Needed, 200,000 a year: a cover for the top of a printer's right upright, where a belt pulley turns and the crossbar is bolted down. From the lead screw's axis at the upright's top (x outward, y back, z up), the upright spans x −18.5 to 20.5 and y −23 to 33, corners 4 mm. The crossbar comes in from the inner side across nearly the full depth, its top at z = 21, with screw heads 5.7 mm wide and 1.7 mm high on it at (−6.5, −17.5), (8.5, −17.5), (−13, 27.5) and (15, 27.5), and two M3 threads at (−5, 12) and (7, 12). The pulley stays below z = 17.5. A spool holder's hook enters the front face just above the crossbar and needs 22 × 8 mm. A soft trim cap, 13 mm wide with two 6.6 mm barbed pegs, 12 mm apart, hides the fixing screws. It lives indoors and is seen from all sides.

Because the cover is seen as the upright's end, it follows the upright's outline, with sharper corners on the inner side. It is moulded in ABS with 1.5 mm walls, and its roof falls from 35 mm in front to 29 mm behind.

Two wells, 9.6 mm outside, run down from the roof to the crossbar. Their 1.6 mm floors sit on the metal at z = 21, so the M3 screws clamp plastic on metal and don't pull the roof down. The same wells take the trim cap's pegs. A window on the far side of each gives the barb an edge to catch under the roof, and a 1.2 mm recess sets the cap flush.

The inner face is open up to z = 21.2 for crossbar and belt. The hook's slot in front is 24 × 10 mm, its sill level with the crossbar's top and chamfered. Two of the crossbar's screw heads stand 0.9 mm behind the wall, and the hook has to pass over them: a slot 9 mm high would leave it 7.3 mm, 0.7 mm too little. With the top edge at z = 31 it has 8.3 mm. The roof is set to suit, as one 1 mm lower would leave only 7.8 mm over the heads' rear edges. Inside corners under the roof have a 0.8 mm radius, and the walls draft 0.6°.

CAD program (CadQuery, mm):

```python
"""Right top housing."""

import cadquery as cq

DRAFT = 0.6  # moulded walls
RIB_DRAFT = 1
SHUT_OFF_DRAFT = 3  # edges of notches and windows, where the mould's halves slide shut
WALL = 1.6  # floors of the screw wells; the side walls are 1.5
INSIDE_R = WALL / 2  # corners inside the mouldings
M3_PASS = 3.4
COLUMN_IN, COLUMN_OUT, COLUMN_FRONT, COLUMN_BACK = -18.5, 20.5, -23, 33
COLUMN_R = 4
CROSSBAR_HEIGHT = 21
HOUSING_HEIGHTS = 35, 29  # front and back
HOUSING_SLOT = -11, 13, 21, 31  # the spool holder's hook passes over the crossbar's screw heads, 1.7 high
HOUSING_SCREWS = [(-5, 12), (7, 12)]
HOUSING_ROOF, CAP_THICK, CAP_PEG = 2.6, 1.2, 26.8


def under_roof(drop):
    """All that lies this far or more under the top housing's sloping roof."""
    front, back = HOUSING_HEIGHTS
    return (
        cq.Workplane("YZ")
        .polyline([(COLUMN_FRONT, -5), (COLUMN_BACK, -5), (COLUMN_BACK, back - drop), (COLUMN_FRONT, front - drop)])
        .close()
        .extrude(25, both=True)
    )


def housing_plan(wall, corner=1):
    x0, x1 = COLUMN_IN + wall, COLUMN_OUT - wall
    y0, y1 = COLUMN_FRONT + wall, COLUMN_BACK - wall
    return (
        cq.Sketch()
        .polygon([(x0, y0), (x1, y0), (x1, y1), (x0, y1), (x0, y0)])
        .vertices("<X")
        .fillet(corner)
        .reset()
        .vertices(">X")
        .fillet(COLUMN_R - wall)
        .reset()
    )


def housing_room():
    return (
        cq.Workplane("XY")
        .placeSketch(housing_plan(1.5, 1.3))
        .extrude(HOUSING_HEIGHTS[0], taper=DRAFT)
        .intersect(under_roof(HOUSING_ROOF))
        .faces(">Z")
        .edges()
        .fillet(INSIDE_R)
    )


def housing_mouth():
    """The crossbar and the belt enter here."""
    top = CROSSBAR_HEIGHT + 0.2
    return (
        cq.Workplane("YZ", origin=(COLUMN_IN - 1, 0, 0))
        .polyline([(COLUMN_FRONT + 1.4, 0), (COLUMN_BACK - 1.4, 0), (COLUMN_BACK - 1.65, top), (COLUMN_FRONT + 1.65, top)])
        .close()
        .extrude(4.5)
    )


def catch_windows():
    """Each well is open on its far side, where a barb of the decorative cap catches under the roof."""
    centres = [(x + way * 4.2, y) for (x, y), way in zip(HOUSING_SCREWS, (-1, 1))]
    return (
        cq.Workplane("XY", origin=(0, 0, CROSSBAR_HEIGHT))
        .pushPoints(centres)
        .rect(3.2, 3.8)
        .extrude(HOUSING_HEIGHTS[0] - CROSSBAR_HEIGHT, taper=SHUT_OFF_DRAFT)
        .intersect(under_roof(HOUSING_ROOF))
    )


def screw_discs(d, start, end, draft=0):
    """Round prisms on the screws' axes, narrowing from start to end by the draft."""
    return (
        cq.Workplane("XY", origin=(0, 0, start))
        .pushPoints(HOUSING_SCREWS)
        .circle(d / 2)
        .extrude(end - start, taper=draft)
    )


def make_right_top_housing():
    left, right, sill, lintel = HOUSING_SLOT
    top, bar = HOUSING_HEIGHTS[0], CROSSBAR_HEIGHT

    housing = (
        cq.Workplane("XY")
        .placeSketch(housing_plan(0))
        .extrude(top, taper=DRAFT)
        .intersect(under_roof(0))
        .cut(housing_room())
        .cut(housing_mouth())
    )

    # slot for the spool holder, with a chamfered sill
    opening = (
        cq.Workplane("XY")
        .box(right - left, 2.2, lintel - sill, centered=False)
        .edges("|Y")
        .fillet(0.8)
        .translate((left, COLUMN_FRONT, sill))
    )
    sill_chamfer = (
        cq.Workplane("YZ", origin=(left, 0, 0))
        .polyline([(COLUMN_FRONT, sill - 5), (COLUMN_FRONT + 1.1, sill + 1), (COLUMN_FRONT, sill + 1)])
        .close()
        .extrude(right - left)
    )
    housing = housing.cut(opening).cut(sill_chamfer)

    # screw wells under the decorative cap
    cap_recess = (
        cq.Workplane("XY", origin=(0, 0, bar))
        .center(1, 12)
        .slot2D(12 + 13.3, 13.3)
        .extrude(top - bar)
        .cut(under_roof(CAP_THICK))
    )
    return (
        housing.union(screw_discs(9.6, top, bar, RIB_DRAFT).intersect(under_roof(1)))
        .cut(screw_discs(6.7, top, CAP_PEG - 0.1))
        .cut(screw_discs(6.7, CAP_PEG - 0.1, bar + WALL, RIB_DRAFT))
        .cut(screw_discs(M3_PASS, bar, bar + WALL))
        .cut(catch_windows())
        .cut(cap_recess)
    )


result = make_right_top_housing()
```
